Inside a cleaning robot, a flat deck spans the two wheel housings and carries the main circuit board and a fan frame; 3,000 a year, dry and dusty. In plan from the robot's centre (x forward, y left), the housings offer level bosses with 2.3 mm screw holes at (−14, ±117) and (38, ±117); the frame's feet have 3.4 mm holes for M3 screws driven from above at (20, ±99) and (74, ±99); the board, 100 × 150 mm, has 3.2 mm holes at (−11, ±70) and (79, ±70), and its solder side must stand 6 mm clear. Wires drop past at x −28 and 94, none of them beyond y ±59, the casing stands at y ±134, and the loaded frame weighs 1.3 kg, with shocks of five times that.

All the holes lie in one plane, so a flat sheet is enough: 2 mm galvanised steel, cut by laser without a die.

It measures 114 × 248 mm, with 8 mm corners. That takes in every fixing point and stays 2 mm clear of the wires in front and 6 mm behind. Wires sway, and a laser-cut edge would chafe them, so a clip-on trim 120 mm long must cover the middle of the front and the rear edge; it leaves 1 mm in front and 5 mm behind.

Steel of 2 mm also holds pressed-in threads. The feet and the board both need M3 where nobody can reach a loose nut, so those eight holes are 4.2 mm, for clinch nuts and standoffs. The four holes over the housings are plain 3.3 mm.

The front feet hang 36 mm ahead of the nearest bosses. In a shock they carry half of 1.3 × 9.81 × 5 = 64 N. That makes 32 × 36 = 1,150 N mm. Each foot bends only the strip beside its own boss, some 40 mm wide, so the section is 80 × 2² / 6 = 53 mm³ and the stress 22 MPa; mild steel sheet yields at 140 MPa or more. Stiffness and threads set the thickness, not strength.

The part in FreeCAD (millimetres):

```python
"""Deck plate. The origin is on the floor under the robot's centre, z up; the sheet's underside is at PLATE_Z."""

import FreeCAD as App
import Part
from FreeCAD import Vector

SIDES = (1, -1)


def both(points):
    """Points of the left side, and those of the right."""
    return [(x, side * y) for side in SIDES for x, y in points]


CLEAR = 3.3
PLATE_Z = 136
PLATE_THICK = 2
PLATE, CLINCH_HOLE = (-22, 92, 124), 4.2
PLATE_SCREWS, FOOT_SCREWS = both([(-14, 117), (38, 117)]), both([(20, 99), (74, 99)])
BOARD_AT = (34, 0)
BOARD_HOLES = (90, 140)


def board_holes():
    return [(BOARD_AT[0] + i * BOARD_HOLES[0] / 2, BOARD_AT[1] + j * BOARD_HOLES[1] / 2) for i in SIDES for j in SIDES]


def holes(points, diameter):
    return [Part.makeCylinder(diameter / 2, PLATE_THICK + 2, Vector(x, y, PLATE_Z - 1)) for x, y in points]


plate = Part.makeBox(PLATE[1] - PLATE[0], 2 * PLATE[2], PLATE_THICK, Vector(PLATE[0], -PLATE[2], PLATE_Z))
corners = [e for e in plate.Edges if e.BoundBox.ZLength > PLATE_THICK / 2]
plate = plate.makeFillet(8, corners)
plate = plate.cut(holes(PLATE_SCREWS, CLEAR) + holes(FOOT_SCREWS + board_holes(), CLINCH_HOLE))

result = plate
Part.show(result)
```
